A drone carries up to 8 kg of rescue gear on a flat plate, which floats on four soft bushes to keep rotor shaking from cameras.

- Datum: centre of the plate. The bushes stand at (±58, ±44) mm, under the plate. Each has a 17 mm body and a neck 11 mm across and 3.8 mm high that locates the plate.
- Gear hangs from four M4 stand-offs at (±38, ±38) mm, whose 8 mm studs come from below.
- Landing-gear tubes pass 6.6 mm above the plate's upper face.
- A hard landing with the feet caught multiplies the gear's weight by 24. The plate must stay flat.
- Every gram counts against flight time.
- It works outdoors, from -20 to 65 °C.

Plan for 120 a year.

A flat part with holes is quickest to laser-cut, with the four M4 threads then tapped in a jig. It measures 138 x 110 mm, which leaves 5.5 mm of metal outside each 11 mm bush hole. The 4 mm thickness is 0.2 mm more than the bush neck, so the neck does not stand proud.

A central window of 116 x 56 mm saves about 70 g. Two slots of 58 x 13 mm lighten the long bars further, and they set the strength. In the worst landing each bush pushes with 471 N, 20 mm outside the nearest stand-off: 9.4 N m. Beside a slot, 14 mm of width remains, with a section modulus of 14 x 4² / 6 = 37 mm³, so the stress is 252 MPa. That is above the 240 MPa yield of 6061-T6, so the plate is 7075-T6.

CAD program (CadQuery, mm):

```python
"""Payload plate."""

import cadquery as cq

POSTS = [(x, y) for x in (-58, 58) for y in (-44, 44)]
DAMPER_NECK_D = 11
PAYLOAD_T = 4
PAYLOAD_PLATE = (138, 110, 11)
PAYLOAD_SQUARE = 76
PAYLOAD_WINDOW = (116, 56, 10)
PAYLOAD_TAPS = [(x * PAYLOAD_SQUARE / 2, y * PAYLOAD_SQUARE / 2) for x in (-1, 1) for y in (-1, 1)]
PAYLOAD_SLOT, PAYLOAD_SLOT_Y = (58, 13), 41.5


def rounded_plate(length, width, radius):
    return (
        cq.Workplane("XY")
        .rect(length, width)
        .extrude(PAYLOAD_T)
        .edges("|Z")
        .fillet(radius)
    )


plate = (
    rounded_plate(*PAYLOAD_PLATE)
    .cut(rounded_plate(*PAYLOAD_WINDOW))
    .faces(">Z")
    .workplane(origin=(0, 0, PAYLOAD_T))
    .pushPoints([(0, PAYLOAD_SLOT_Y), (0, -PAYLOAD_SLOT_Y)])
    .slot2D(*PAYLOAD_SLOT)
    .cutThruAll()
    .pushPoints(POSTS)
    .hole(DAMPER_NECK_D)
    .pushPoints(PAYLOAD_TAPS)
    .hole(4)
)

result = plate
```
